Inside a small gripper, a rack runs below a fixed plate and the finger it drives slides above. This part joins them. Datum: on the ground side of the finger's carriage, midway between the finger's two screws; x towards the gripper's centre, y up, z outwards.

- Finger: a 1.4 mm wall with two 2.9 mm holes at x ±5. Its underside at y 3 sets the height of the rack.
- Rack: 4 mm high, back face at z 0, centred at y -12.1. An M1.6 screw comes through it at x 6.25, with 2 mm pins 3 mm to either side.
- Slot in the fixed plate, y -6 to -10.5: free from x -8.5 to 9, z -0.3 to 2.3.
- Rack chamber, y -9.7 to -14.5: free from x -4.5 to 11.5.
- Load: 30 N along x, 5 mm inside the carriage's side, and 11 N outwards, both at up to x 20.7.
- Quantity: 1,600 a year.

Everything lies in one plane, so a flat plate does the job: 304 sheet, 2 mm thick, laser-cut. The pin seats and threads are then drilled, reamed and tapped in a jig that locates on the top edge, because that edge sets the rack's height.

The upper body is 16 mm wide and reaches from the finger's underside at y 3 down to y -8.6. It ends there because the rack chamber is narrower on that side than the slot. A neck 6.75 mm wide continues to a tongue of 10 x 4 mm behind the rack. The two forces bend and twist the neck; the twist is the larger, at most (30 x 6 + 11 x 16) / (0.273 x 6.75 x 2²) = 48 MPa, where 0.273 is the factor for a section 3.4 times as wide as thick. 304 yields in shear at about 120 MPa.

Two M2.5 threads take the finger's screws. An M2.5 x 3 screw passes the 1.4 mm wall and engages 1.6 mm, so its tip stays 0.4 mm short of the carriage. The pins carry the drive force in 2.02 mm seats; the M1.6 screw only holds the rack against the tongue.

The part in build123d (millimetres):

```python
"""Drive bracket."""

from build123d import *

PIN_SEAT_D = 2.02
HOUSING_H = 60
PLATE_T = 8.5
RAIL_SEAT_DEPTH = 1
BLOCK_TOP = 10
BLOCK_X = 19.25
BRACKET_W, BRACKET_T, BRACKET_R = 16, 2, 0.5
BRACKET_SCREW_D, BRACKET_SCREW_PITCH, BRACKET_SCREW_DROP = 2.5, 10, 3
BRACKET_NECK_H, TONGUE_L = 1, 10  # below the plate's top
RACK_H = 4
RACK_LIFT = 0.4
RACK_TAIL = 18
RACK_SCREW_D = 1.6
DRIVE_PIN_PITCH = 6
RACK_SCREW_X = TONGUE_L / 2 - RACK_TAIL
RAIL_Z = HOUSING_H + PLATE_T - RAIL_SEAT_DEPTH
FINGER_Z = RAIL_Z + BLOCK_TOP
BRACKET_Z = FINGER_Z - BRACKET_SCREW_DROP
RACK_Z = HOUSING_H + RACK_LIFT
RACK_MID_Z = RACK_Z + RACK_H / 2


def opposed(*points):
    return [*points, *((-x, -y) for x, y in points)]


BRACKET_SCREWS = opposed((BRACKET_SCREW_PITCH / 2, 0))
DRIVE_PINS_X = [RACK_SCREW_X + side * DRIVE_PIN_PITCH / 2 for side in (-1, 1)]
TONGUE_SCREW = (RACK_SCREW_X + BLOCK_X, RACK_MID_Z - BRACKET_Z)
TONGUE_PINS = [(x + BLOCK_X, RACK_MID_Z - BRACKET_Z) for x in DRIVE_PINS_X]


def rounded_outline(corners):
    """A sketch through (x, y, corner radius)."""
    with BuildSketch() as outline:
        with BuildLine():
            Polyline(*[(x, y) for x, y, _ in corners], close=True)
        make_face()
        for x, y, r in corners:
            if r:
                fillet(outline.vertices().sort_by_distance((x, y, 0))[0], r)
    return outline.sketch


def bracket_outline():
    """Flat, about the middle of its two screws. The top edge lies on the finger's sole, which levels the rack; the tongue reaches in to the rack."""
    x, y = TONGUE_SCREW
    tongue_top, tongue_foot, half, r = y + RACK_H / 2, y - RACK_H / 2, BRACKET_W / 2, BRACKET_R
    heel = tongue_top + BRACKET_NECK_H + BRACKET_R
    return rounded_outline([
        (-half, BRACKET_SCREW_DROP, r), (-half, heel, r), (x - TONGUE_L / 2, heel, r), (x - TONGUE_L / 2, tongue_foot, r),
        (x + TONGUE_L / 2, tongue_foot, r), (x + TONGUE_L / 2, tongue_top, r), (half, tongue_top, r), (half, BRACKET_SCREW_DROP, r)])


with BuildPart() as bracket:
    extrude(bracket_outline(), amount=BRACKET_T, dir=(0, 0, 1))
    with Locations(*BRACKET_SCREWS):
        Hole(BRACKET_SCREW_D / 2)  # tapped
    with Locations(TONGUE_SCREW):
        Hole(RACK_SCREW_D / 2)  # tapped
    with Locations(*TONGUE_PINS):
        Hole(PIN_SEAT_D / 2)

result = bracket.part
```
